- One of two upright side plates that carry a catapult's leaning tower on its turntable.
- Datum: the swivel axis at table height; y rearward, z up.
- Lower disc: z 9 to 12, with a 20.2 mm slot along y, centred on the axis. The fixed base below it must not be touched.
- Upper disc: z 24 to 27, slotted from y = 0 to its rear edge.
- Shelf, 3 mm: its top face passes through (-48, 88) and falls 16.5° rearward. Its own slots run from 74 to 83 mm along that slope, out at its rear edge. It slides in from the front.
- Ledge, 3 mm: parallel to the shelf, underside 9.5 mm above the shelf's top. Its slots run from 98 to 103 mm along the slope. It enters from the rear.
- 5 mm cross dowels at (-11.0, 61.4) and (45.3, 71.9).
- Load: a share of 3 N, plus handling.
- The rear edge shows and should look like a gear.
- Indoors; 10,000 a year.

Every neighbour is a flat plate or a dowel and the load is small, so the leg is one piece of 3 mm plywood, routed. Slots locate the plates; they have 0.1 to 0.3 mm of play, so PVA glue does the holding.

A 20 mm tab enters the lower disc. It is 2.7 mm deep, which keeps it 0.3 mm off the base. A slot open to the front straddles the upper disc. The shelf rests on the leg's sloping top edge, and its rear enters a slot 9 mm deep. Above it a hook leaves 12 mm of free height. A slot open to the rear takes the ledge between two teeth.

Slots are 3.2 mm wide for sheet that varies from 2.9 to 3.1 mm, and their inner corners have drilled reliefs. The dowel holes are 5.1 mm, a snug fit. A third hole of the same size is spare: no dowel goes through it, and the leg works without it.

The back is a gear segment of five teeth at 22.5°, with a tip radius of 64 mm and a root radius of 54 mm. It meshes with nothing, so its corners are simply rounded.

CAD program (build123d, mm):

```python
"""Leg. A segment of a large gear, drawn upright: x here is the brief's y, y is its z, and the thickness runs along z. It takes the upper disc, the shelf and the ledge in slots."""

from math import cos, dist, radians, sin
from build123d import *

PLY = 3  # calibrated sheet, sanded to 2.9 to 3.1
SLOT = 3.2
SNUG_HOLE = 5.1  # a dowel is located or glued
PLAY = 0.3  # between layers that move: here the tab and the fixed base
LEAD_IN = 0.3  # on dowel ends and the mouths of their holes
MOUTH_R = 0.8  # leads slots and tabs in
INSIDE_R = 1.2  # left by the cutter
RELIEF_D, RELIEF_IN = 2, 0.5  # drilled in the corners of slots and tabs
BASE = 180
BASE_T = 9
FOOT_Z = BASE_T + PLY
PLAIN_Z = 24
LEG_TAB = 20
LEG_CENTRE, LEG_TIP, LEG_ROOT, LEG_PITCH = (66, -20), 64, 54, 22.5
LEG_SPARE_HOLE = (66, 27)
LEAN = 16.5
SHELF_Y, SHELF_Z = -48, 88
SHELF_LAP = 74
LEDGE_W, LEDGE_REAR = 9.5, 170
LEDGE_LAP = 103
TIE = (43, -15)  # cross dowel through frames and legs
BALL_PEG = (94, 11)


def polar(r, angle, about=(0, 0)):
    return (about[0] + r * cos(radians(angle)), about[1] + r * sin(radians(angle)))


def upright(u, w):
    """A point of the leaning tower as y and z."""
    return polar(w, 90 - LEAN, polar(u, -LEAN, (SHELF_Y, SHELF_Z)))


def outline(*runs):
    """A face through runs of points: two make a line, more a spline, and lines join the runs."""
    with BuildSketch() as sketch:
        with BuildLine():
            for run, following in zip(runs, runs[1:] + runs[:1]):
                if len(run) > 1:
                    (Spline if len(run) > 2 else Line)(*run)
                if dist(run[-1], following[0]) > 1e-6:
                    Line(run[-1], following[0])
        make_face()
    return facing_up(sketch.face())


def facing_up(face):
    return face if face.normal_at().Z > 0 else -face


def rounded(points):
    """A polygon; a third number is that corner's radius."""
    with BuildSketch() as sketch:
        add(outline(*[[p[:2]] for p in points]))
        for radius in sorted({p[2] for p in points if len(p) > 2}):
            corners = [p[:2] for p in points if p[2:] == (radius,)]
            fillet([v for v in sketch.vertices() if any(dist((v.X, v.Y), c) < 1e-4 for c in corners)], radius)
    return sketch.face()


def cogs(tip, root, pitch, first, count, about=(0, 0), radius=2):
    """The corners of ornamental teeth, anticlockwise."""
    shape = ((root, -0.31, INSIDE_R), (tip, -0.16, radius), (tip, 0.16, radius), (root, 0.31, INSIDE_R))
    return [(*polar(r, first + (k + part) * pitch, about), corner) for k in range(count) for r, part, corner in shape]


def between(x0, x1, y0, y1):
    return outline([(x0, y0), (x1, y0)], [(x1, y1), (x0, y1)])


def slot_x(x0, x1, y):
    """The slot along x for a sheet that lies from y to y + PLY."""
    return between(x0, x1, y + (PLY - SLOT) / 2, y + (PLY + SLOT) / 2)


def holes(d, *places):
    with BuildSketch() as sketch:
        with Locations(*places):
            Circle(d / 2)
    return sketch.sketch


def routed(profile):
    """The profile as the router leaves it: square inside corners relieved, the others rounded, and slots and tabs led in."""
    face = profile.faces()[0]
    square, other, walls, outer = [], [], [], []
    for vertex in face.vertices():
        at = Vector(vertex)
        edges = [e for e in face.edges() if min((e @ 0 - at).length, (e @ 1 - at).length) < 1e-5]
        if len(edges) != 2:
            continue
        a, b = [e % 0 if (e @ 0 - at).length < 1e-5 else -(e % 1) for e in edges]
        if a.dot(b) <= -0.99:
            continue
        if face.is_inside(at + (a + b) * 0.1):
            if min(e.length for e in edges) > 3 * MOUTH_R:
                outer.append((at, edges))
        elif abs(a.dot(b)) < 1e-4 and all(e.geom_type == GeomType.LINE for e in edges):
            square.append(at + (a + b) * RELIEF_IN)
            walls += edges
        else:
            other.append(at)
    mouths = [at for at, edges in outer if any(e in walls for e in edges)]
    for radius, corners in ((INSIDE_R, other), (MOUTH_R, mouths)):
        if corners:
            face = face.fillet_2d(radius, [face.vertices().sort_by_distance(at)[0] for at in corners])
    with BuildSketch() as sketch:
        add(face)
        if square:
            add(holes(RELIEF_D, *square), mode=Mode.SUBTRACT)
    return sketch.sketch


def bore_mouths(face):
    """The edges of the round holes in a face."""
    return [wire.edge() for wire in face.inner_wires() if len(wire.edges()) == 1]


def top_mouths(builder):
    return bore_mouths(builder.faces().sort_by(Axis.Z)[-1])


CUT = Mode.SUBTRACT

back = cogs(LEG_TIP, LEG_ROOT, LEG_PITCH, -2 - LEAN, 5, upright(*LEG_CENTRE), radius=4)
hook = [(*upright(44, 28), 6), (*upright(44, 12), 3), (*upright(65, 12), 5), upright(65, -PLY)]
front = [(*upright(20, -PLY), 4), (-54, 60, 3), (-51, 40, 30), (-33, FOOT_Z)]
leaning = Location((SHELF_Y, SHELF_Z), -LEAN)
with BuildPart() as leg:
    with BuildSketch(mode=Mode.PRIVATE) as profile:
        add(rounded([(46, FOOT_Z), (56, 16, 3), *back, *hook, *front]))
        add(between(-LEG_TAB / 2, LEG_TAB / 2, BASE_T + PLAY, FOOT_Z))
        add(slot_x(-BASE, 0, PLAIN_Z), mode=CUT)
        add(leaning * slot_x(0, SHELF_LAP, -PLY), mode=CUT)
        add(leaning * slot_x(LEDGE_LAP, LEDGE_REAR, LEDGE_W), mode=CUT)
        add(holes(SNUG_HOLE, upright(*TIE), upright(*BALL_PEG), upright(*LEG_SPARE_HOLE)), mode=CUT)
    extrude(routed(profile.sketch), PLY)
    chamfer(top_mouths(leg), LEAD_IN)

result = leg.part
```
